This shaft turns in the motor of a quadcopter and carries both the motor's bell and the propeller. Heights count from the underside of the lower bearing. Two 5 × 11 × 5 mm ball bearings lie at 0 to 5 and 8 to 13 mm, with a 0.3 mm shim above. The bell's cap has a 5.5 mm bore, its underside is at 14.3 and the propeller's seat on top of it at 22.5. The propeller's hub is 8 mm thick with a 5 mm bore, under an M5 lock nut 5.7 mm high, tightened to 1 N m. It reaches about 21,000 rpm and lifts 18 N, which must pass into the lower bearing's inner ring. The shaft has to slide through the bearings by hand at assembly. Four go into each aircraft, so 8,000 a year.

Everything sits on one axis, so it's turned in one piece from stainless 420, then hardened and ground where the bearings run. The journal is 4.99 mm, which slides through a 5 mm bearing by hand with little play.

Above the shim comes a collar, 6.8 mm across and 1 mm thick. It rests on the shim and supports the cap from below, so the propeller nut clamps hub and cap against it. The cap's seat is 5.53 mm for a press fit, and tapers back to 4.99 mm between 21.5 and 22 mm, just below the propeller's seat. The propeller is centred on 4.99 mm too.

The M5 thread runs from 28 to 37 mm, which leaves one pitch past the nut. The upper end is bored 2.5 mm wide and 10 mm deep. At 1 N m the nut pulls about 1,000 N, or 108 MPa in the hollow thread.

The foot has an M3 thread 7 mm deep. A screw and washer there catch the lower inner ring and pass on the lift.

The part in FreeCAD (millimetres):

```python
"""Motor shaft. Heights here count from the motor's foot, 1 mm below the underside of the lower bearing."""

import math
import FreeCAD as App
import Part
from FreeCAD import Vector

M3_CORE, TAP_DEPTH, TAP_DRILL_DEPTH = 2.5, 7, 9
BEARING_W = 5
BEARING_ZS = (1, 9)
TUBE_TOP = BEARING_ZS[1] + BEARING_W
SHIM_T, COLLAR_D, COLLAR_T = 0.3, 6.8, 1  # the shim is picked, in steps of 0.05, to take up the end play
CAP_UNDER = TUBE_TOP + SHIM_T + COLLAR_T
SHAFT_SEAT_D = 5.53
JOURNAL_D = 4.99  # g6: the shaft slides through its bearings, and the propeller onto the shaft
SHAFT_D, SHAFT_SEAT_TOP, THREAD_Z, SHAFT_TOP, SHAFT_HOLLOW = 5, 23, 29, 38, 10  # 5 mm propeller shaft, M5
EDGE = 0.3


def turned(points):
    """A round piece from its half section (radius, height)."""
    corners = [Vector(r, 0, z) for r, z in points]
    section = Part.Face(Part.makePolygon(corners + corners[:1]))
    return section.revolve(Vector(0, 0, 0), Vector(0, 0, 1), 360)


def tapped_hole(face, way):
    """A blind M3 hole that starts at height face and runs up (1) or down (-1)."""
    point = M3_CORE / 2 / math.tan(math.radians(59))
    steps = [(0, 0), (1.5, 0), (1.5, TAP_DEPTH), (M3_CORE / 2, TAP_DEPTH), (M3_CORE / 2, TAP_DRILL_DEPTH), (0, TAP_DRILL_DEPTH + point)]
    return turned([(r, face + way * z) for r, z in steps])


def shaft_outside():
    """Journal, collar, seat of the cap, seat of the propeller and M5 thread."""
    foot, collar = BEARING_ZS[0], CAP_UNDER - COLLAR_T
    return [(JOURNAL_D / 2 - EDGE, foot), (JOURNAL_D / 2, foot + EDGE), (JOURNAL_D / 2, collar), (COLLAR_D / 2, collar), (COLLAR_D / 2, CAP_UNDER),
            (SHAFT_SEAT_D / 2, CAP_UNDER), (SHAFT_SEAT_D / 2, SHAFT_SEAT_TOP - 0.5), (JOURNAL_D / 2, SHAFT_SEAT_TOP),
            (JOURNAL_D / 2, THREAD_Z - 0.5), (SHAFT_D / 2, THREAD_Z), (SHAFT_D / 2, SHAFT_TOP - 0.5), (SHAFT_D / 2 - 0.5, SHAFT_TOP)]


hollow = SHAFT_TOP - SHAFT_HOLLOW
shaft = turned([(0, BEARING_ZS[0]), *shaft_outside(), (M3_CORE / 2, SHAFT_TOP), (M3_CORE / 2, hollow), (0, hollow - 0.75)])
shaft = shaft.cut(tapped_hole(BEARING_ZS[0], 1))

result = shaft
Part.show(result)
```
